This part closes the tail end of a walking robot's hull, holds the two rear hips, and lets the battery out.

Take the outer face as y = 0 (inward negative), the centre plane as x = 0, and z = 0 at 2 mm below the hull's top.

The walls' inner faces are at x = ±31, with M2 hip screws at y = −5.5 and −22.5, z = −10.5 and −48.5. The belly's inner face is at z = −69.5, with M2 screws at x = ±15.5, y = −8.5. Beyond x = ±20.4 it rises at 45° to the walls. The top cover stops at y = −9.2, and its upper face is at z = 2; close that gap.

A 33.5 mm round battery slides out along z = −46.85. Below it, a 20 mm wide switch on the tail reaches in. Fingers must reach plugs above the battery; the tail can shut an opening 46 mm wide from z = −22 to −42. The tail's M2.5 screws are at x = ±22, z = −53. A toggle switch (M6 bush) sits at x = 14 and a charging socket (M8) at x = −14, both at z = −14.

Each hip brings 1.4 N m of tilt. Ten a year.

About half of this plate is opening, so its stiffness has to come from its folds. I use 2 mm 5052-H32, laser-cut, bent and anodised; that thickness also takes tapped M2 threads for hips and belly. The four hip threads at y = −5.5 start 0.5 mm from the bend, which would pull holes cut flat out of round, so these are drilled and tapped after bending.

Side flanges reach 28 mm inward under both rows of hip screws. The top edge folds into a lip that ends at y = −9, flush with the cover and 0.2 mm from it. The lip also braces the narrow frame round the openings. Lip and bend are 61 mm wide between walls 62 mm apart, so 0.5 mm stays free at each end. If they stopped where the side bends begin, they would be 54 mm wide and leave a hole of 4 by 9 mm at each end. A 1 mm slit parts them from the side flanges, so that each bend folds freely.

The battery door is a 35.5 mm circle, 1 mm clear all round. Below its centre it runs straight down, 23 mm wide, and is open at the bottom, so the tail's switch passes in with the tail. The plug window merges into the door above. Beside it, 4 mm of flat sheet remains before the bend to the flange.

The tail screws meet clinch nuts in 4.2 mm holes. Switch and socket have holes of 6.2 and 8.2 mm.

The part in CadQuery (millimetres):

```python
"""Rear plate."""

import math

import cadquery as cq

PANEL = 1.5
PLATE = 2
CLINCH_D = 4.2  # shank of the M2.5 clinch nuts
HALF_W, HALF_L, DECK_LINE = 32.5, 184.5, 2  # over the walls, over the ends, top of walls and covers
INNER_W = HALF_W - PANEL
WALL_FOOT, KEEL = -59.5, -71  # lower edge of the walls, underside of the belly
FLOOR = KEEL + PANEL
OUTER_HIP = 170.5
WEB_SCREW_Y, WEB_SCREW_Z = 8.5, (-10.5, -48.5)
REAR_LIP = 9
LIP_GAP = 0.5  # between each end of the lip and the wall
COVER_T = 3
END_FLANGE = 28
FOOT_X, FOOT_W, TAB_L, TAB_SCREW = 15.5, 8, 12, 8.5  # tabs that the belly is screwed to
TOGGLE_AT = (14, -14)
JACK_AT = (-14, -14)
JACK_D = 8
BOARD_T = 1.6
POST_L = 6
PILLAR_L = 20
BOARD_Z = DECK_LINE - COVER_T - PILLAR_L - BOARD_T
DECK_Z = BOARD_Z - POST_L
FOAM_GAP = 1.5
BATTERY_D = 33.5
BATTERY_DOOR = 35.5
PLUG_WINDOW, PLUG_WINDOW_TOP, PLUG_WINDOW_R = (46, 20), -22, 3  # widens the door, so that finger and thumb reach the plugs of battery and tail
BATTERY_Z = DECK_Z - FOAM_GAP - BATTERY_D / 2
TAIL_SCREW = (22, -53)
TOGGLE_BUSH = 6
SIDES = (-1, 1)

FRAME_W = INNER_W - 2 * PLATE
FRAME_FOOT = FLOOR + 2 * PLATE
FRAME_TOP = DECK_LINE - 2 * PLATE


def both(points):
    """Points of the right half, and their mirror images in the order that closes an outline."""
    return [*points, *[(-x, y) for x, y in reversed(points)]]


def flange(at, toward, width, length, corner=1):
    """A bend and a plain rectangular flange, at the edge of the face whose middle is at and which faces toward."""
    t, c = PLATE, math.sqrt(0.5)
    out = cq.Vector(*toward)
    section = cq.Plane(origin=(at[0], 0, at[1]), xDir=out, normal=out.cross(cq.Vector(0, -1, 0)))
    return (
        cq.Workplane(section)
        .moveTo(0, 0)
        .threePointArc((2 * t * c, 2 * t * (1 - c)), (2 * t, 2 * t))
        .lineTo(2 * t, 2 * t + length)
        .lineTo(t, 2 * t + length)
        .lineTo(t, 2 * t)
        .threePointArc((t * c, t * (2 - c)), (0, t))
        .close()
        .extrude(width / 2, both=True)
        .edges("|X" if toward[0] else "|Z")
        .fillet(corner)
    )


# the battery and the rear belly switch pass here
door = (
    cq.Workplane("XZ", origin=(0, 0, BATTERY_Z))
    .circle(BATTERY_DOOR / 2)
    .extrude(PLATE)
    .union(
        cq.Workplane("XZ", origin=(0, 0, BATTERY_Z - BATTERY_DOOR / 2))
        .rect(2 * FOOT_X - FOOT_W, BATTERY_DOOR)
        .extrude(PLATE)
    )
    .union(
        cq.Workplane("XZ", origin=(0, 0, PLUG_WINDOW_TOP - PLUG_WINDOW[1] / 2))
        .rect(*PLUG_WINDOW)
        .extrude(PLATE)
        .edges("|Y")
        .fillet(PLUG_WINDOW_R)
    )
)

plate = (
    cq.Workplane("XZ")
    .polyline(both([(FRAME_W - 3, FRAME_FOOT), (FRAME_W, FRAME_FOOT + 3), (FRAME_W, FRAME_TOP)]))
    .close()
    .extrude(PLATE)
    .cut(door)
)

# side flanges and feet
side_top, side_foot = FRAME_TOP - 1, WALL_FOOT + 1
for s in SIDES:
    plate = plate.union(
        flange((s * FRAME_W, (side_top + side_foot) / 2), (s, 0, 0), side_top - side_foot, END_FLANGE - 2 * PLATE)
    )
    plate = plate.union(flange((s * FOOT_X, FRAME_FOOT), (0, 0, -1), FOOT_W, TAB_L - 2 * PLATE))

# reaches over the side bends
plate = plate.union(flange((0, FRAME_TOP), (0, 0, 1), 2 * (INNER_W - LIP_GAP), REAR_LIP - 2 * PLATE))

# threads for hips and belly
belly_threads = (
    cq.Workplane("XY", origin=(0, 0, FLOOR))
    .pushPoints([(s * FOOT_X, -TAB_SCREW) for s in SIDES])
    .circle(2 / 2)
    .extrude(PLATE)
)
hip_threads = (
    cq.Workplane("YZ")
    .pushPoints([(OUTER_HIP - HALF_L + e * WEB_SCREW_Y, z) for e in SIDES for z in WEB_SCREW_Z])
    .circle(2 / 2)
    .extrude(INNER_W + 1, both=True)
)
plate = plate.cut(belly_threads).cut(hip_threads)

# tail screws, toggle and jack
for points, d in (
    (both([TAIL_SCREW]), CLINCH_D),
    ([TOGGLE_AT], TOGGLE_BUSH + 0.2),
    ([JACK_AT], JACK_D + 0.2),
):
    plate = plate.cut(cq.Workplane("XZ").pushPoints(points).circle(d / 2).extrude(PLATE))

result = plate
```
